An emergency stop button has to stand clear of loose wiring on a rover's deck, where anyone may strike it. This part carries the button. Datum: deck surface, midway between the two fixing posts, z up, in mm.

- Fixing: two M3 posts under the deck at x = ±19, with M3 × 12 screws from above.
- Button: 16 mm threaded neck for a panel 4 thick, collar 20 across. The body and its tabs reach 34 below the collar, and two leads leave there.
- Its panel nut, 19 across flats and 4 high, can't be reached with a spanner once fitted, yet the button must be tightened.
- Wiring that passes 25 from the button's axis is up to 50 high. The button's head, whose underside is 9 above the panel when pressed, must stay above it.
- Load: 200 N straight down on the button.
- Damp air, up to 40 °C.
- Ten a year.

An arch on two feet puts the 200 N into both posts and leaves its sides open for the leads. At 42 mm high it keeps the pressed head's underside at 51 mm, just above the wiring, and leaves 8 mm under the tabs.

The legs stand 19.4 mm apart, so they hold the 19 mm nut while the button is screwed in from above. No spanner is needed.

All walls are 4 mm, as the button's neck asks, and the arch is 36 mm deep. Beside the 16.5 mm hole, 19.5 mm of top remains. Taken as a simple beam it sees 200 × 19.4/4 = 970 N mm, or 19 MPa. Each foot carries 100 N over 7.3 mm from leg to post, 7.6 MPa. PETG yields at about 45.

These figures count on strength along the layers. The stand is therefore printed solid and on its side, so that every layer runs round the whole arch. Upright, the legs' bending would pull the layers apart.

CAD program (build123d, mm):

```python
"""Stop stand. An arch on two feet; its legs keep the button's nut from turning."""

from build123d import *

STAND_SCREWS = 38
M3_CLEAR = 3.4
STOP_D = 16
STOP_NUT = (19, 4)
STAND_H, STAND_W, STAND_T, STAND_FOOT = 42, 36, 4, 4.5  # lifts the stop button clear of the wiring
UP = (Align.CENTER, Align.CENTER, Align.MIN)
CUT = Mode.SUBTRACT

inside = STOP_NUT[0] + 0.4
with BuildPart() as stand:
    with BuildSketch(Plane.XZ):
        with Locations((0, STAND_H)):
            RectangleRounded(inside + 2 * STAND_T, 2 * STAND_H, 3, align=(Align.CENTER, Align.MAX))
        Rectangle(STAND_SCREWS, STAND_H, align=(Align.CENTER, Align.MIN), mode=Mode.INTERSECT)
        Rectangle(STAND_SCREWS + 2 * STAND_FOOT, STAND_T, align=(Align.CENTER, Align.MIN))
        Rectangle(inside, STAND_H - STAND_T, align=(Align.CENTER, Align.MIN), mode=CUT)
    extrude(amount=STAND_W / 2, both=True)
    with Locations((0, 0, STAND_H)):
        CounterSinkHole(STOP_D / 2 + 0.25, STOP_D / 2 + 0.65, counter_sink_angle=90)
    with GridLocations(STAND_SCREWS, 0, 2, 1):
        Cylinder(M3_CLEAR / 2, STAND_T, align=UP, mode=CUT)

result = stand.part
```
